Body of a half roller under a pool cleaning robot. It carries five rubber brush rings and turns them at 40 rpm.

Measured from the roller's axis and one end:
- The rings are 40 mm wide each and sit side by side. Their bore is 46.4 mm, to be stretched by 3 to 4 %. Each has three slots at 120°, 4 mm wide, reaching out to a radius of 25.2 mm.
- A spigot enters each end by 16 mm. It is 43.4 mm across, with three slots at 120°, 4.6 mm wide and open inward to a radius of 18 mm. One spigot brings the drive.

A jammed roller sees 6 N m. It works in chlorinated water with grit. We need 20,000 a year.

Torque has to pass from a spigot inside to rings outside, the same way at every point along the tube. A constant section does that, so the tube is an extruded PVC profile sawn to 200 mm, the width of five rings. PVC does not mind pool water.

The outside is 48 mm, which stretches the rings by 3.4 %. A 2 mm wall leaves a 44 mm bore, with 0.3 mm round the spigots.

Three keys, 4 mm wide, run the whole length. Each stands 2 mm inward for the spigots and 1.2 mm outward for the rings. At 6 N m each inner key takes about 95 N on some 24 mm², or 4 MPa, which PVC bears easily. Both ends are alike, so the tube fits either way round.

The part in CadQuery (millimetres):

```python
"""Roller tube. An extruded profile; its keys drive the brush rings outside, and engage the spigots inside."""

import cadquery as cq

BRUSH_L = 40
BRUSH_RINGS = 5
TUBE_D = 48
TUBE_WALL = 2
TUBE_L = BRUSH_L * BRUSH_RINGS
TUBE_KEYS = 3
KEY_W = 4
KEY_H = 2
KEY_OUT = 1.2

tube = cq.Workplane("XY").circle(TUBE_D / 2).circle(TUBE_D / 2 - TUBE_WALL).extrude(TUBE_L)

keys = (
    cq.Workplane("XY")
    .polarArray(TUBE_D / 2 + (KEY_OUT - TUBE_WALL - KEY_H) / 2, 0, 360, TUBE_KEYS)
    .rect(KEY_H + TUBE_WALL + KEY_OUT, KEY_W)
    .extrude(TUBE_L)
)

result = tube.union(keys)
```
